Three planets in the slow stage of a reducer each turn on a fixed pin, at 400 rpm and with frequent reversals. The pin is to be the inner race of their needles.

- Stations start at the carrier plate's outer face. The plate is 2.1 mm thick, then come 12.75 mm of open room and a 3 mm web. Both have 5 mm H7 holes, reamed in line.
- The planet is 12 mm wide with a 9.3 mm bore. It runs on 16 loose needles, 1.5 × 11.8 mm, with a washer of 6.45 mm bore at each end.
- Load: 889 N across the pin, spread over the planet's width.
- A thrust washer runs on the plate's outer face and a bearing stands close to the web, so nothing may stand out or work loose.
- Life 10,000 hours in grease.
- 4,500 a year.

Needles running directly on the pin call for a hard, ground surface: 100Cr6, turned, hardened and ground. The bore less two needles leaves 6.3 mm; the race is ground to 6.29 mm for running clearance.

The ends are stepped down to 5 r6, 5.015 to 5.023 mm, and drawn at the middle of that, 5.019 mm. A 5 mm H7 hole may measure 5.000 to 5.012 mm, so there is 0.003 to 0.023 mm of press in every hole; ends of 5.01 mm would have 0.002 mm of play in the largest. The step does a second job. Its two shoulders stand 12.65 mm apart in the 12.75 mm between plate and web, so the pin cannot wander out even if a press fit loosens. No clip is needed. The ends stop 0.15 mm under the outer faces, and chamfers lead them into the holes.

Bending is mild. Over a span of 15.3 mm between the middles of its supports, 889 N × (15.3 / 4 − 12 / 8) mm gives 2,070 N·mm, or 85 MPa in the 6.29 mm section.

CAD program (OpenSCAD, mm):

```openscad
// Second planet pin. z = 0 is its rear end, 0.15 mm inside the carrier plate's outer face; the web lies toward +z.

$fn = 96;

LEAD = 0.3;

PRESS = 0.019;  // on the diameter: the middle of r6, 0.015 to 0.023, a sure press in H7

width = 12;
pin = 6.3;
neck = 5;  // the pin's two ends
web = 3;  // carrier in front of the planets
plate = 2.1;  // carrier plate behind them

WASHER_T = 0.3;
PLANET_PLAY = 0.15;
// a pin's shoulders are shut in between web and plate, and its ends lie under their faces
PIN_PLAY = 0.1;
PIN_SUNK = 0.15;
RACE_PLAY = 0.01;

window = width + 2 * WASHER_T + PLANET_PLAY;

// From the pin's rear end: its rear shoulder, its front shoulder and its front end.
rear = plate - PIN_SUNK + PIN_PLAY;
front = rear + window - PIN_PLAY;
top = front + web - PIN_SUNK;

// The pin's middle, on which the needles run.
race = pin - RACE_PLAY;

neck_r = (neck + PRESS) / 2;
race_r = race / 2;

// Half section of the turned pin.
module section() {
    polygon([
        [0, 0],
        [neck_r - LEAD, 0],
        [neck_r, LEAD],
        [neck_r, rear],
        [race_r, rear],
        [race_r, front],
        [neck_r, front],
        [neck_r, top - LEAD],
        [neck_r - LEAD, top],
        [0, top]
    ]);
}

rotate_extrude() section();
```
